Two people pull our 54 kg battery out of its rack by two handles on the front panel, which is only 1.5 mm steel sheet. Please design a reinforcement for the panel's back, one behind each handle.

In the worst case the battery hangs from both handles, and each pulls straight away from the panel with 280 N. A handle has two feet 100 mm apart, one above the other, each held by an M4 screw from behind with a head 8 mm across.

Take the point midway between the feet as datum. The panel's back is free for 9.5 mm toward the case's middle, 10.8 mm toward the side wall, 78 mm down and 100 mm up. The same part should serve left and right; we need 6,000 a year.

Each screw pulls with 280 / 2 = 140 N, and without help its 8 mm head would press that into 1.5 mm sheet. A flat plate behind the panel spreads the pull over a strip 150 mm long, which runs 25 mm past each screw.

It is 3 mm thick. Stiffness in bending grows with the cube of thickness, so it is (3 / 1.5)³ = 8 times as stiff as the same strip of panel.

The 17 mm width leaves 1 mm to the limit on the inner side and 2.3 mm on the outer. Two 4.5 mm holes, 100 mm apart, pass the M4 screws.

I laser-cut it from S235 steel, tumble off the burrs, spot-weld it to the panel and coat the two together. It needs no bend, and since it is symmetrical both ways, it fits behind either handle.

The part in CadQuery (millimetres):

```python
"""Handle plate."""

import cadquery as cq

CLEAR = {3: 3.4, 4: 4.5, 5: 5.5, 6: 6.6, 8: 9}
STRAP_T, STRAP_CORNER = 3, 2  # the plate's thickness and corner radius
HANDLE_CENTRES = 100
HANDLE_PLATE = (17, 150)


def flat(length, width, t, corner=1):
    return (
        cq.Workplane("XY")
        .rect(length, width)
        .extrude(t)
        .edges("|Z")
        .fillet(corner)
    )


plate = (
    flat(*HANDLE_PLATE, STRAP_T, STRAP_CORNER)
    .faces(">Z")
    .workplane(origin=(0, 0, 0))
    .pushPoints([(0, -HANDLE_CENTRES / 2), (0, HANDLE_CENTRES / 2)])
    .hole(CLEAR[4])
)

result = plate
```
